A sprung wheel carrier on a mobile robot slides up and down on upright posts, two to a carrier, and 1,200 posts are needed a year. Each post stands between two 3 mm steel sheets whose facing sides are 125 mm apart; both have a 9 mm reamed hole on the post's axis, and M6 screws come through from outside. Two linear ball bushes for a 12 h6 shaft run on it, 60 mm apart between centres, and never come nearer than 7 mm to either sheet. The lower bush pushes sideways with up to 340 N, at most 42 mm above the lower sheet, while the upper pushes back with 220 N. Indoor air, some dust and damp.

Ball bushes need a hard, true, rust-resistant track, so the post is C45, turned, induction-hardened, ground and hard-chromed. It is ground to 11.97 mm, because at least 0.01 mm of chrome a side then brings it into 12 h6; ground to 12.00 it would end too thick for the bushes.

The worst bending moment is about 7.8 N m, at the lower bush in its highest place. On a 12 mm section that is 46 MPa, so size follows the bush and not strength.

Each end has an 8.97 mm spigot, 2.5 mm long, which locates in the reamed hole without reaching through the sheet. The shoulders, 125 mm apart, set the distance between the sheets. Both ends are tapped M6. Two flats, 10 mm across and 6 mm long, hold the post against a spanner while its lower screw is tightened; they end short of the bushes' travel.

The model, in CadQuery:

```python
"""Guide post, upright; z = 0 is its middle, 62.5 mm above the lower sheet."""

import cadquery as cq

POST_D = 12
POST_L = 125
POST_CHROME = 0.01
POST_PLAY = 0.01
POST_GROUND_D = POST_D - POST_PLAY - 2 * POST_CHROME  # the journal before plating
SPIGOT_HOLE, SPIGOT_PLAY, SPIGOT_H, POST_TAP = 9, 0.03, 2.5, 12.5  # the holes in the two sheets are reamed in a jig
POST_FLATS, POST_FLATS_L = 10, 6  # for a spanner, below the bushes' travel


def turned(*points):
    """Half section of a round piece: radius and height of each corner."""
    return cq.Workplane("XZ").polyline(points).close()


POST_TIP, POST_R, SPIGOT_R = POST_L / 2 + SPIGOT_H, POST_GROUND_D / 2, (SPIGOT_HOLE - SPIGOT_PLAY) / 2
POST_END = [(SPIGOT_R - 0.3, POST_TIP), (SPIGOT_R, POST_TIP - 0.3), (SPIGOT_R, POST_L / 2), (POST_R - 0.3, POST_L / 2), (POST_R, POST_L / 2 - 0.9)]

post = turned((0, -POST_TIP), *[(r, -z) for r, z in POST_END], *POST_END[::-1], (0, POST_TIP)).revolve(
    360, (0, 0, 0), (0, 1, 0)
)
for end in (">Z", "<Z"):
    post = post.faces(end).workplane().hole(6, POST_TAP)  # M6
    post = post.faces(end).workplane().hole(5, POST_TAP + 3)

flats = (
    cq.Workplane("XY", origin=(0, 0, -POST_L / 2))
    .rarray(POST_FLATS + POST_D, 1, 2, 1)
    .box(POST_D, POST_D, POST_FLATS_L, centered=(True, True, False))
)

result = post.cut(flats)
```
